- First segment of a robot finger, between knuckle and fingertip joint. It stands in the open and shows.
- Measured from the knuckle axis (y to the back, z along the finger), the fingertip joint is at z 39.5.
- Knuckle: turns in a 9 mm fork on a 4 mm pin, with two bushes 5.5 mm across and 4 mm long. Above the axis, the fork's cheeks reach 5.5 mm from it, and 2.7 mm round the coupling bar's fixed pin.
- Fingertip: tongue 11 mm wide; its pivot clamps 14 mm.
- Drive link: 1.5 mm thick, on a 2 mm pin at y 12.6, z −8.1, pushing up with 790 N.
- Coupling bar: 1.5 mm thick, 3 mm wide. It runs from a fixed pin at y 4.6, z 7.7 to the fingertip, 3.3 mm to the palm side of its joint and 7.5 mm beyond. It must swing freely over 78° of knuckle travel.
- A soft pad covers the palm side at y −5, up to z 28.2.
- The fingertip joint carries 725 N.
- Width available 18 mm; 1,000 needed yearly.

A narrow lug, an offset crank and a thin channel have to become one stiff piece. Milling that from solid steel would remove most of the block, so I cast it in 420 stainless by lost wax. It is tempered to 28 HRC, and the bores, the lug's faces, the ears' recesses and the crank's slot are machined afterwards.

The channel is 15 mm wide outside and 11.4 mm inside, which gives the tongue 0.2 mm a side. Shallow recesses bring the ears to the pivot's 14 mm. A 2.4 mm slot lets the coupling bar in from the back, and a notch in the palm side gives it room to swing.

The crank is 6 mm wide and slotted 1.8 mm for the drive link. Near its root, 790 N on a lever of about 9 mm bends a section 6 mm wide and 4.6 mm deep, which the coupling bar's slot notches: about 400 MPa, acceptable for this steel.

A 1.3 mm web backs the pad, with two 2.2 mm holes to locate it.

CAD program (build123d, mm):

```python
"""Proximal link long."""

from math import acos, atan2, cos, degrees, dist, radians, sin
from build123d import *

PROXIMAL = {"short": 34.5, "long": 39.5}
LUG_W = 8.8
LINK_W = 15
CHANNEL_W = 11.4
EAR_R = 5
LINK_BACK = 6
CHANNEL_BACK = 3.6
LINK_SHOULDER, LINK_NOTCH, LINK_BLOCK_TOP, HUB_R = 5.9, 11.2, 11.8, 4.6
LUG_RECESS, LUG_RECESS_FLOOR, LUG_RIB_W = (6.2, 9.8), -3.1, 2.4
PAD_GAP = 11.3
PAD_SLOT = (3, 7.5)
PAD_SLOT_FLARE = 0.9
PAD_WEB_T, PAD_PIP, PAD_PIP_D = 1.3, (3.4, 14.2), 2.2
PIVOT_D = 4
PIVOT_L = 14
EAR_RECESS_D = 8.3
BUSH_D = 5.5
PIN_TIGHT = 1.99
LEAD_IN = 0.3
CRANK, CRANK_KNEE, CRANK_W, CRANK_R = (12.6, -8.1), (6.6, -6.1), 6, 2.3
CRANK_SAW_ANGLE = -107
STRIP_SLOT = 1.8
BAR_SLOT_W = 2.4
SAW_D = 20
ON_FLOOR, HANGING = (Align.CENTER, Align.CENTER, Align.MIN), (Align.CENTER, Align.CENTER, Align.MAX)


def turned(point, angle, about=(0, 0)):
    c, s = cos(radians(angle)), sin(radians(angle))
    return about[0] + point[0] * c - point[1] * s, about[1] + point[0] * s + point[1] * c


def heading(a, b):
    return degrees(atan2(b[1] - a[1], b[0] - a[0]))


def outline(points, radius=0, at=None):
    """A polygon whose corners are rounded: all, or those whose numbers are given."""
    area = sum(a[0] * b[1] - a[1] * b[0] for a, b in zip(points, [*points[1:], points[0]]))
    with BuildSketch() as shape:
        Polygon(*(points if area > 0 else points[::-1]), align=None)
        if radius:
            rounded = points if at is None else [points[k] for k in at]
            fillet([v for v in shape.vertices() if any(dist((v.X, v.Y), p) < 0.01 for p in rounded)], radius)
    return shape.sketch


def lever(*eyes):
    """Circles (x, y, radius), each joined to the next by their tangents."""
    with BuildSketch() as shape:
        for a, b in zip(eyes, eyes[1:]):
            way, spread = heading(a, b), degrees(acos((a[2] - b[2]) / dist(a[:2], b[:2])))
            add(outline([turned((eye[2], 0), way + side * spread, eye) for eye, side in ((a, -1), (b, -1), (b, 1), (a, 1))]))
        for x, y, radius in eyes:
            with Locations((x, y)):
                Circle(radius)
    return shape.sketch


def cross_holes(*holes):
    """Through holes along x: (y, z, diameter)."""
    with BuildPart() as drills:
        with BuildSketch(Plane.YZ):
            for y, z, d in holes:
                with Locations((y, z)):
                    Circle(d / 2)
        extrude(amount=10, both=True)
    return drills.part


def lead_in(d):
    """The chamfer of a bore that enters along -z."""
    with BuildPart() as cone:
        Cone(d / 2 - LEAD_IN, d / 2 + LEAD_IN, 2 * LEAD_IN, align=HANGING)
    return cone.part


def mouths(width, y=0, z=0):
    """Both ends of a bore along x through a piece so wide."""
    return [Pos(side * width / 2, y, z) * Rot(0, 90 * side, 0) for side in (1, -1)]


def pin_holes(width, *holes):
    """Holes along x through a piece so wide, each with a lead-in on the side where its pin enters."""
    with BuildPart() as drills:
        add(cross_holes(*holes))
        for y, z, d in holes:
            add(mouths(width, y, z)[0] * lead_in(d))
    return drills.part


def bar_way(length):
    """The slot through which the coupling bar enters a proximal link from the back."""
    with BuildPart() as slot:
        extrude(Plane.YZ * outline([(4.3, -0.4), (6.5, -5.5), (12, -5.5), (12, length / 2 + 1), (-2.4, length / 2 + 1), (-2.4, 12.5)]), BAR_SLOT_W / 2, both=True)
    return slot.part


def pad_slot(length):
    """The notch that the coupling bar swings into, in the pad and in the web under it."""
    top, mouth = length - PAD_GAP, PAD_SLOT[0] / 2 + PAD_SLOT_FLARE
    with BuildPart() as slot:
        with BuildSketch(Plane.XZ):
            with Locations((0, top)):
                SlotOverall(2 * PAD_SLOT[1], PAD_SLOT[0], rotation=90)
                RegularPolygon(mouth, 4)
        extrude(amount=10)
    return slot.part


def pip_seats():
    """Places on a proximal link's palm side where the pad's two pips go in, looking inward."""
    return [Pos(way * PAD_PIP[0], -EAR_R, PAD_PIP[1]) * Rot(-90, 0, 0) for way in (1, -1)]


def lug_recess():
    """The hollow in the lug's palm side, with a rib down its middle."""
    with BuildPart() as recess:
        with Locations((0, LUG_RECESS_FLOOR, 0)):
            Box(LUG_RECESS[0], HUB_R, LUG_RECESS[1], align=(Align.CENTER, Align.MAX, Align.CENTER))
        for radius, width in ((BUSH_D / 2 + PAD_WEB_T, LUG_W), (HUB_R + 0.1, LUG_RIB_W)):
            Cylinder(radius, width, rotation=(0, 90, 0), mode=Mode.SUBTRACT)
    return recess.part


def proximal_casting(length, stock=0.0):
    """The link without its bores, with so much stock on each face of its lug."""
    side = [(-EAR_R, length), (-EAR_R, LINK_SHOULDER), (-2.2, LINK_SHOULDER), (3, LINK_NOTCH - 0.3), (LINK_BACK, LINK_NOTCH), (EAR_R, length)]
    with BuildPart() as link:
        with BuildSketch(Plane.YZ):
            with BuildLine():
                Polyline(*side)
                ThreePointArc(side[-1], (0, length + EAR_R), side[0])
            make_face()
        extrude(amount=LINK_W / 2, both=True)
        flanks = link.faces().filter_by(Axis.X)
        fillet([e for e in flanks.edges() if e.center().Z > LINK_BLOCK_TOP], 0.7)
        for z, back, radius in ((LINK_SHOULDER - 1, LINK_BACK + 0.3, 4.2), (length + EAR_R + 1, EAR_R - 0.1, 1.6)):  # rounded back
            with BuildSketch(Plane.XY.offset(z)):
                with Locations((0, back - 10)):
                    RectangleRounded(LINK_W + 0.1, 20, radius)
        loft(mode=Mode.INTERSECT)
        with BuildSketch(Plane.XY.offset(LINK_BLOCK_TOP)):
            with Locations((0, CHANNEL_BACK - 10)):
                RectangleRounded(CHANNEL_W, 20, 0.8)
        extrude(amount=length, mode=Mode.SUBTRACT)
        with Locations((0, 0, length - EAR_R)):
            Box(CHANNEL_W, 20, 20, align=ON_FLOOR, mode=Mode.SUBTRACT)
        with Locations((0, PAD_WEB_T / 2 - EAR_R, LINK_BLOCK_TOP)):  # a web bears the whole pad
            Box(CHANNEL_W, PAD_WEB_T, length - PAD_GAP - LINK_BLOCK_TOP, align=ON_FLOOR)
        add(pad_slot(length), mode=Mode.SUBTRACT)
        with Locations(*pip_seats()):
            Cylinder(PAD_PIP_D / 2, PAD_WEB_T, align=ON_FLOOR, mode=Mode.SUBTRACT)
        with BuildSketch(Plane.YZ):
            Circle(HUB_R)
            add(outline([(-HUB_R, 0), (HUB_R, 0), (2.2, 6), (2.2, LINK_NOTCH), (-HUB_R, LINK_NOTCH)]))
        extrude(amount=LUG_W / 2 + stock, both=True)
        with BuildSketch(Plane.YZ):  # crank
            add(lever((0, 0, CRANK_R), (*CRANK_KNEE, CRANK_R), (*CRANK, CRANK_R)))
            add(outline([(0, 0), (0, -HUB_R), (4, -HUB_R - 0.2)]))
        extrude(amount=CRANK_W / 2, both=True)
        add(bar_way(length), mode=Mode.SUBTRACT)
        add(lug_recess(), mode=Mode.SUBTRACT)
    return link.part


def crank_saw():
    """Where the slitting saw stands when it has cut the crank's fork, whose floor clears the drive link at the closed stop."""
    return turned((SAW_D / 2 - 3, 0), CRANK_SAW_ANGLE, CRANK)


length = PROXIMAL["long"]

with BuildPart() as link:
    add(proximal_casting(length))
    with BuildSketch(Plane.YZ):
        with Locations(crank_saw()):
            Circle(SAW_D / 2)
    extrude(amount=STRIP_SLOT / 2, both=True, mode=Mode.SUBTRACT)
    add(cross_holes((0, 0, BUSH_D), (0, length, PIVOT_D)), mode=Mode.SUBTRACT)
    add(pin_holes(CRANK_W, (*CRANK, PIN_TIGHT)), mode=Mode.SUBTRACT)
    with Locations(*mouths(LUG_W)):
        add(lead_in(BUSH_D), mode=Mode.SUBTRACT)
    with Locations(*[(way * LINK_W / 2, 0, length) for way in (1, -1)]):
        Cylinder(EAR_RECESS_D / 2, LINK_W - PIVOT_L, rotation=(0, 90, 0), mode=Mode.SUBTRACT)

result = link.part
```
